A white bib on the robot's dark chest: that is this part, purely trim, 100 a year.

Datum: the body's axis and the floor; −y is forward. The panel lies on the front shell, which is moulded and smooth and meets the rear shell at y = 0. Its half width and front reach, by height:
- 961: 88, 81
- 1062: 125, 111
- 1110: 136, 117
- 1200: 141, 107
- 1245: 143, 86
- 1291: 102, 43

A dark insert fills the neckline. Its edge runs from the centre at 1109.5 through half widths of 37.5 at 1135 and 55.5 at 1225 to 61.5 at 1310. Coloured strips lie outside the panel from 1100 up, with inner edges at half widths of 111.6 at 1100, 117.6 at 1160 and 115.6 at 1222. A camera with a 12 mm lens looks out at height 1076 on the centre line. No fixings may show, and visitors will touch it.

As trim it carries nothing, but it is large, curved and in plain view, and its gaps must be even. It is moulded in PC-ABS, whose surface needs little work before painting, in an aluminium tool pulled straight forward.

It is 2.5 mm thick and follows the shell at 0.2 mm, the thickness of the glue that holds it, so no screw shows. Below, it ends in a rounded point at 962. Above, two straps run up either side of the neckline to the shoulders. At the shell, the edges stand about half a millimetre from insert and strips, which hides small errors in bonding.

The plastic enters at the foot of the neckline. The flow then splits evenly, and both straps fill alike. The camera's window is shaped in the mould along the pull, up to 19 mm wide, so it clears the lens and needs no later cut.

Near the shoulders, the panel's edges follow the pull for about 20 mm. Cut exactly along it, they and the window's walls would drag in the tool. So they have 1° of draft, which narrows the panel and widens the window toward the front, by no more than 0.4 mm a side. The front corners stand proud of shell and insert, where visitors will touch them, and would be sharp; they have a radius of 0.5 mm. The straps' rear ends, on top of the shoulders, stand 2.7 mm above the shell and still have a sharp upper corner. It lies where the tool parts, so it must be rounded by hand, also to about 0.5 mm, before painting.

CAD program (build123d, mm):

```python
"""Chest panel."""

from bisect import bisect
from functools import cache
from math import asin, atan2, cos, hypot, pi, radians, sin
from build123d import *

Y = Vector(0, 1, 0)
FAR = 900  # a cut that runs out of the piece
BOND = 0.2  # glue line under trim
DRAFT = 0.014
TORSO_ROWS = [(933, -76, 76, -73, 77), (961, -88, 88, -81, 85), (995, -102, 102, -91, 94), (1062, -125, 125, -111, 105), (1110, -136, 136, -117, 109), (1150, -140, 140, -117, 110),
              (1200, -141, 141, -107, 105), (1245, -143, 143, -86, 91), (1272, -133, 133, -64, 73), (1291, -102, 102, -43, 56), (1301, -58, 58, -26, 38), (1304, -30, 30, -14, 20)]
TORSO_FULL = 2.3
BIB = [(0, 962), (35, 968), (60, 985), (80, 1016), (98, 1057), (111, 1100), (117, 1160), (115, 1222), (108, 1266), (104, 1310)]
NECKLINE = [(0, 1109), (21, 1115), (38, 1135), (50, 1180), (56, 1224), (59, 1264), (62, 1310)]
BIB_Y = [-81, -79, -74, -74, -75, -74, -71, -63, -47, 40]  # where the shell lies behind these points, and the edge's draft starts; the last ones are above it
NECKLINE_Y = [-117, -116, -114, -108, -92, -66, 10]
EDGE_DRAFT = 0.018  # 1 degree, on the panel's edges and the window's walls
CORNER_R = 0.5  # front corners, which visitors touch
PANEL_T = 2.5  # thickness of the panel, on top of shell and glue
CHEST_CAMERA = (-103, 1076)


def belt(wheels, plane=Plane.XY):
    """The face inside a belt laid anticlockwise round (x, y, radius); radius 0 is a sharp corner, and under 0 a hollow one."""
    runs, edges = [], []
    for (x0, y0, r0), (x1, y1, r1) in zip(wheels, [*wheels[1:], wheels[0]]):
        out = atan2(y1 - y0, x1 - x0) - pi / 2 + asin((r0 - r1) / hypot(x1 - x0, y1 - y0))
        runs.append([Vector(x + r * cos(out), y + r * sin(out)) for x, y, r in ((x0, y0, r0), (x1, y1, r1))])
    for (a, b), (c, _) in zip(runs, [*runs[1:], runs[0]]):
        edges += [Edge.make_line(a, b)] + ([Edge.make_tangent_arc(b, b - a, c)] if (c - b).length > 1e-6 else [])
    return plane * Face(Wire(edges))


def both_sides(run):
    """A run that starts on the centre line, continued to the other side."""
    return [(-x, y) for x, y in run[:0:-1]] + list(run)


def peg(at, way, d, length, start=0.0, draft=0.0):
    plane, r, long = Plane(Vector(at) + Vector(way).normalized() * start, z_dir=way), d / 2, length - start
    return Solid.make_cone(r, r + draft * long, long, plane) if draft else Solid.make_cylinder(r, long, plane)


def oval(z, reach, full, angles=range(0, 360, 18)):
    """(angle, point) of a superellipse from its back round; reach is (-x, +x, -y, +y), and full is 2 for an ellipse."""
    x, y, a, b = (reach[1] - reach[0]) / 2, (reach[3] - reach[2]) / 2, (reach[0] + reach[1]) / 2, (reach[2] + reach[3]) / 2
    ways = [(t, -sin(radians(t)), cos(radians(t))) for t in angles]
    return [(t, Vector(x + a * u / (r := (abs(u) ** full + abs(v) ** full) ** (1 / full)), y + b * v / r, z)) for t, u, v in ways]


@cache
def half_oval(way, seam=None):
    """The section of a half shell that is pulled this way along y. It leans in from its seam, which is its middle if none is given, and runs on past it."""
    def section(z, reach, full):
        a, middle = reach[1], (reach[3] - reach[2]) / 2 if seam is None else seam
        b, past = reach[2 + (way > 0)] - way * middle, 8
        ways = [(t, cos(radians(t)), sin(radians(t))) for t in (-past, 0, *range(10, 171, 16), 180, 180 + past)]
        on_curve = [(t, u / (r := (abs(u) ** full + max(v, 0) ** full) ** (1 / full)), v / r) for t, u, v in ways]
        return [(t, Vector(way * (a - 1.5 * DRAFT * b * v) * u, middle + way * b * v, z)) for t, u, v in on_curve]
    return section


def outline(ring):
    """A closed curve through (angle, point), or a half of one with a square tail."""
    angles, points = zip(*ring)
    if not angles[0]:
        return Wire([Edge.make_spline(list(points), periodic=True, parameters=[*angles, 360])])
    tail = Y * (150 if points[0].X < 0 else -150)
    return Wire([Edge.make_spline(list(points), parameters=list(angles)), *Wire.make_polygon([points[-1], points[-1] + tail, points[0] + tail, points[0]], close=False).edges()])


def faired(rows, count):
    """Rows at even steps along the surface, on curves through the given ones that never overshoot them."""
    steps = [hypot(b[0] - a[0], max(abs(v - u) for u, v in zip(a[1:], b[1:]))) for a, b in zip(rows, rows[1:])]
    rates = [[(v - u) / h for u, v in zip(a, b)] for a, b, h in zip(rows, rows[1:], steps)]
    slopes = [rates[0], *([2 * p * q / (p + q) if p * q > 0 else 0 for p, q in zip(a, b)] for a, b in zip(rates, rates[1:])), rates[-1]]
    out = []
    for i in range(count):
        s, k = i * sum(steps) / (count - 1), 0
        while k < len(steps) - 1 and s > steps[k]:
            s, k = s - steps[k], k + 1
        t, h = s / steps[k], steps[k]
        out.append([(1 + 2 * t) * (1 - t) ** 2 * a + t * (1 - t) ** 2 * h * p + t * t * (3 - 2 * t) * b + t * t * (t - 1) * h * q for a, b, p, q in zip(rows[k], rows[k + 1], slopes[k], slopes[k + 1])])
    return out


def skin(rows, inset=0.0, low=0.0, high=0.0, full=2.0, count=14, section=oval):
    """A smooth solid through rows, its surface moved in by inset, and its two ends moved in by low and high."""
    return lofted(tuple(rows), inset, low, high, full, count, section)


@cache
def lofted(rows, inset, low, high, full, count, section):
    fine = faired([r if len(r) == 3 else (r[0], -r[1], r[2], -r[3], r[4]) for r in rows], 240)
    columns = []
    for c in range(1, len(fine[0])):
        moved = []
        for a, r, b in zip([fine[0], *fine], fine, [*fine[1:], fine[-1]]):
            run = hypot(b[0] - a[0], b[c] - a[c])
            moved.append((r[0] + inset * (b[c] - a[c]) / run, r[c] - inset * (b[0] - a[0]) / run))
        columns.append(moved)

    def reach(column, z):
        k = min(max(bisect(column, (z,)), 1), len(column) - 1)
        (z0, r0), (z1, r1) = column[k - 1], column[k]
        return r0 + (r1 - r0) * (z - z0) / (z1 - z0)
    first, last = rows[0][0], rows[-1][0]
    levels = [first + low + (r[0] - first) * (last - high - first - low) / (last - first) for r in faired(fine, count)]
    return Solid.make_loft([outline(section(z, [reach(c, z) for c in columns], full)) for z in levels])


def moulded(form, *drilled_after):
    """A cover from its form: the solid that the cavity shapes, and all that the core takes."""
    outside, inside = form
    with BuildPart() as cover:
        add(outside)
        add([inside, *drilled_after], mode=Mode.SUBTRACT)
    return cover.part


def beyond(at, way):
    """All that lies on one side of a plane."""
    return peg(at, way, 6 * FAR, 2 * FAR)


def torso_skin(way, inset=0.0):
    return skin(TORSO_ROWS, inset, low=-1 if inset > 0 else 0, high=inset, full=TORSO_FULL, count=26, section=half_oval(way, 0))


def camera_window():
    """It has its size at the shell, here 113 in front of the body's axis, and widens toward the front by its draft."""
    z = CHEST_CAMERA[1]
    return Solid.make_loft([belt([(0, z - 3, 8 + k), (8, z + 6, 1.5 + k), (-8, z + 6, 1.5 + k)], Plane.XZ.offset(113 + k / EDGE_DRAFT)).outer_wire() for k in (-0.2, 0.2)])


def panel_outline(y):
    """The panel's outline at this depth: it keeps to its line on the shell, and leans in from there toward the front."""
    edges = []
    for run, shell in ((both_sides(BIB), BIB_Y), (both_sides(NECKLINE)[::-1], NECKLINE_Y)):  # the panel lies on the left of both
        ways = [Vector(q[0] - p[0], q[1] - p[1]).normalized() for p, q in zip([run[0], *run], [*run[1:], run[-1]])]
        leans = [EDGE_DRAFT * (start - y) for start in shell[:0:-1] + shell]
        steps = [hypot(q[0] - p[0], q[1] - p[1]) for p, q in zip(run, run[1:])]
        points = [Vector(x - lean * w.Y, y, z + lean * w.X) for (x, z), w, lean in zip(run, ways, leans)]
        edges.append(Edge.make_spline(points, parameters=[sum(steps[:k]) for k in range(len(run))]))
    bib, neck = edges
    return Wire([bib, Edge.make_line(bib @ 1, neck @ 0), neck, Edge.make_line(neck @ 1, bib @ 0)])


def chest_panel_form():
    """Its front is rounded along outline and window, but not at the straps' rear ends, where the tool parts."""
    body = (torso_skin(-1, -BOND - PANEL_T) & Solid.make_loft([panel_outline(y) for y in (1, -130)])).cut(camera_window()).solid()
    front = next(face for face in body.faces() if face.inner_wires())  # the only face with a hole
    return body.fillet(CORNER_R, [edge for edge in front.edges() if (edge @ 0.5).Y < 0]), torso_skin(-1, -BOND).fuse(beyond((0, -1, 0), Y))


result = moulded(chest_panel_form())
```
